- Left-handed ducted propeller for an underwater vehicle: 130 N of thrust, equally useful ahead and astern, at up to 1,360 rpm and 1.85 N m.
- Datum: the front face of the fixed hub behind it.
- Drive: a magnet ring, 51 mm outside and 40 mm bore, lies from 10 to 40 mm ahead and is bonded in.
- The ring runs 1.5 mm off a thin pressure wall that must never be rubbed. That wall's thick foot, 42 mm across, reaches 8.5 mm ahead and may be rubbed when the bearing is worn.
- Nose cone: 66 mm across, back face 34 mm ahead, three M3 threads at radius 29 mm. It holds the bearing and the ring's front end.
- Duct: 183 mm throat from 14 to 26 mm ahead, flared at both ends.
- Sea water to 300 m; 120 a year.

Thrust both ways calls for blades without a favoured edge. The three blades have a biconvex section with 1 mm edges, which pulls alike in either direction. Pitch is 125 mm.

The diameter is 180 mm, so 1.5 mm stays free in the throat. The chord grows from 28 mm at the root section to about 100 mm round the tip, because a duct lets the tips carry load. The last section is drawn at radius 92 mm, and the 180 mm circle cuts the blade to a round end short of it. Thickness falls from 7 to under 4 mm. At the hub one blade sees about 43 N × 30 mm / 133 mm³ = 10 MPa.

Such twisted blades print without tooling. PETG is printed solid, so no void floods or collapses.

The 66 mm hub has a 51.3 mm bore for the ring, with 7 mm of wall for the three long M3 screws. Behind the ring a lip closes to 44.6 mm. It runs 1.3 mm off the thick foot, less than the ring's 1.5 mm, so a worn bearing lets the lip touch first.

The model, in CadQuery:

```python
"""Left propeller. z points ahead along the axis; z = 0 lies 14 mm behind the brief's datum, which is at z = 14."""

from math import atan, degrees, pi
import cadquery as cq

CLEARANCE = {3: 3.4, 4: 4.5, 5: 5.5, 6: 6.6, 8: 8.5, 12: 12.5, 16: 16.5}

CONE_Z = 48
HUB_Z = 19
HUB_D = 66
CUP_SPIGOT = 42
MAGNET_Z = 24
MAGNET_D = 51
LIP_GAP = 1.3
PROP_D, PROP_PITCH, BLADES, BLADE_EDGE = 180, 125, 3, 1
BLADE_SECTIONS = [(22, 28, 7), (45, 50, 6.5), (70, 88, 5), (92, 122, 3.6)]  # radius, chord and thickness of a biconvex foil, which pulls alike ahead and astern
THIRDS = (60, 180, 300)
HUB_SCREW_R = 29
PROP_BORE = [(0, CONE_Z), (MAGNET_D + 1.3, CONE_Z), (MAGNET_D + 0.3, CONE_Z - 0.5), (MAGNET_D + 0.3, MAGNET_Z), *[(CUP_SPIGOT + 2 * LIP_GAP, z) for z in (MAGNET_Z, HUB_Z)], (0, HUB_Z)]

hand = -1


def foil(r, chord, thick):
    """A blade section at radius r, turned to the propeller's pitch."""
    return (
        cq.Workplane("YZ", origin=(r, 0, (HUB_Z + CONE_Z) / 2))
        .transformed(rotate=(0, 0, hand * degrees(atan(PROP_PITCH / (2 * pi * r)))))
        .moveTo(-chord / 2, -BLADE_EDGE / 2)
        .threePointArc((0, -thick / 2), (chord / 2, -BLADE_EDGE / 2))
        .lineTo(chord / 2, BLADE_EDGE / 2)
        .threePointArc((0, thick / 2), (-chord / 2, BLADE_EDGE / 2))
        .close()
        .val()
    )


# The seams of the round bodies face -x, clear of the blades
tip = cq.Workplane("XY").circle(PROP_D / 2).extrude(CONE_Z + 5, both=True).rotate((0, 0, 0), (0, 0, 1), 180)
blade = cq.Workplane(obj=cq.Solid.makeLoft([foil(*section) for section in BLADE_SECTIONS])).intersect(tip)

prop = (
    cq.Workplane("XY", origin=(0, 0, HUB_Z))
    .circle(HUB_D / 2)
    .extrude(CONE_Z - HUB_Z)
    .faces("<Z")
    .edges()
    .chamfer(0.5)
    .rotate((0, 0, 0), (0, 0, 1), 180)
)
for k in range(BLADES):
    prop = prop.union(blade.rotate((0, 0, 0), (0, 0, 1), k * 360 / BLADES))

bore = (
    cq.Workplane("XZ")
    .polyline([(d / 2, z) for d, z in PROP_BORE])
    .close()
    .revolve(360, (0, 0, 0), (0, 1, 0))
)
screw_holes = (
    cq.Workplane("XY", origin=(0, 0, HUB_Z))
    .polarArray(HUB_SCREW_R, THIRDS[0], 360, len(THIRDS))
    .circle(CLEARANCE[3] / 2)
    .extrude(CONE_Z - HUB_Z)
)

result = prop.cut(bore).cut(screw_holes)
```
